Hold the small circuit board behind a kitchen machine's control panel. The board carries the dial's encoder, so it must stand parallel to the panel.

Datum: the line where the panel's outer face meets the outer face of the steel wall beside it. "Up" runs along that line from its lower end, "across" away from the wall, "behind" into the machine.
- The panel is 5° off square to the wall, and falls back as it goes across.
- Board: rear face 26.6 behind the panel. Its four M3 screw holes are 14 and 34 across, at 113 and 185 up. The dial is 22 across, 133 up.
- Wall: two 4.5 mm holes, at 108.5 up and 15.4 behind, and 193.9 up and 17.1 behind. A screwdriver reaches them only from the wall's other side.
- The cover leaves 41 mm beside the wall. Cables pass 50 behind.

A finger may push the dial with 20 N. Dry. 1,200 a year.

One sheet with one bend joins wall and board: a leg flat on the wall, and a shelf behind the board. Bending by 85° instead of 90° takes up the panel's 5°, so the shelf lies parallel to the panel.

Galvanised steel, 2 mm thick, is enough in a dry place. A 20 N push on the dial acts about 15 mm from the bend. Over the 102 mm width that gives 20 x 15/(102 x 2²/6) = 4 MPa, so the shelf hardly bends.

The shelf's rear face lies 36.6 mm behind the panel. Standoffs 10 mm long, clinched into it from behind, bring the board to 26.6 mm.

Since the wall screws come from the far side, the leg holds captive clinch nuts in 5.4 mm holes, and nobody has to reach behind it with a spanner. An M4 clinch nut's centre needs about 7 mm to the sheet's edge, or the edge bulges and the nut holds less well. The leg's flat is therefore 25 mm long, which puts the lower nut 7.4 mm from the front edge; 24 mm would leave only 6.4 mm. Laser and press brake need no special tools for this shape.

The model, in CadQuery:

```python
"""Panel bracket. In the control panel's plane: the origin is the datum line's lower end, across is -x, up is y and behind is -z.

PANEL_SCREWS, the wall's holes, are in the machine's frame instead: (level distance back from that lower end, height above the counter). The lower end itself is NOSE_Z above the counter.
"""

from math import cos, radians, sin
import cadquery as cq

NOSE_Z = 76
SLOPE = 17.3
FACE_DRAFT = 5
SHEET, BEND_R = 2, 2
WET = 128  # the inner walls' faces in the food zone
DRY = WET + SHEET
SLOPE_PLANE = cq.Plane((0, 0, NOSE_Z), (1, 0, 0), (0, -cos(radians(SLOPE)), sin(radians(SLOPE))))  # (x, up the slope, out of it)
PANEL_PLANE = cq.Plane(SLOPE_PLANE.location * cq.Location((-DRY, 0, 0)) * cq.Location((0, 0, 0), (0, 1, 0), -FACE_DRAFT))
DIAL = (-22, 133)
PANEL_SCREWS = [(47, 175), (74, 256)]
PANEL_BOARD_W = -26.6
PANEL_BOARD_HOLES = [(x, y) for x in (-12, 8) for y in (-20, 52)]  # about the dial
NUT4 = 5.4
POST3 = 4.2

PANEL_SHELF = PANEL_BOARD_W - 10

bend_z = PANEL_SHELF + SHEET + BEND_R  # the bend's axis is above the shelf's edge
edge = (bend_z * sin(radians(FACE_DRAFT)) - SHEET - BEND_R) / cos(radians(FACE_DRAFT))
low, high = 100, 202
c, s = cos(radians(90 - FACE_DRAFT)), sin(radians(90 - FACE_DRAFT))

# the leg's outer face, from the end of the bend: (up the leg, y, into the sheet)
leg = cq.Plane((edge + (SHEET + BEND_R) * s, 0, bend_z - (SHEET + BEND_R) * c), (c, 0, s), (-s, 0, c))
leg_end = (leg.origin.x + 25 * c, leg.origin.z + 25 * s)  # leaves 7.4 from the lower nut's centre to the front edge

bracket = (
    cq.Workplane("XZ", origin=(0, high, 0))
    .moveTo(-40, PANEL_SHELF)
    .lineTo(edge, PANEL_SHELF)
    .tangentArcPoint((leg.origin.x, leg.origin.z), relative=False)
    .lineTo(*leg_end)
    .lineTo(leg_end[0] - SHEET * s, leg_end[1] + SHEET * c)
    .lineTo(edge + BEND_R * s, bend_z - BEND_R * c)
    .tangentArcPoint((edge, PANEL_SHELF + SHEET), relative=False)
    .lineTo(-40, PANEL_SHELF + SHEET)
    .close()
    .extrude(high - low)
)
bracket = bracket.edges("|Z").fillet(3)
bracket = bracket.edges(cq.selectors.ParallelDirSelector(leg.zDir)).fillet(3)

bracket = (
    bracket.copyWorkplane(cq.Workplane("XY", origin=(0, 0, PANEL_SHELF)))
    .pushPoints([(DIAL[0] + x, DIAL[1] + y) for x, y in PANEL_BOARD_HOLES])
    .circle(POST3 / 2)
    .cutBlind(SHEET)
)

nuts = [leg.toLocalCoords(PANEL_PLANE.toLocalCoords(cq.Vector(-DRY, *p))) for p in PANEL_SCREWS]
bracket = (
    bracket.copyWorkplane(cq.Workplane(leg))
    .pushPoints([(p.x, p.y) for p in nuts])
    .circle(NUT4 / 2)
    .cutBlind(SHEET)
)

result = bracket
```
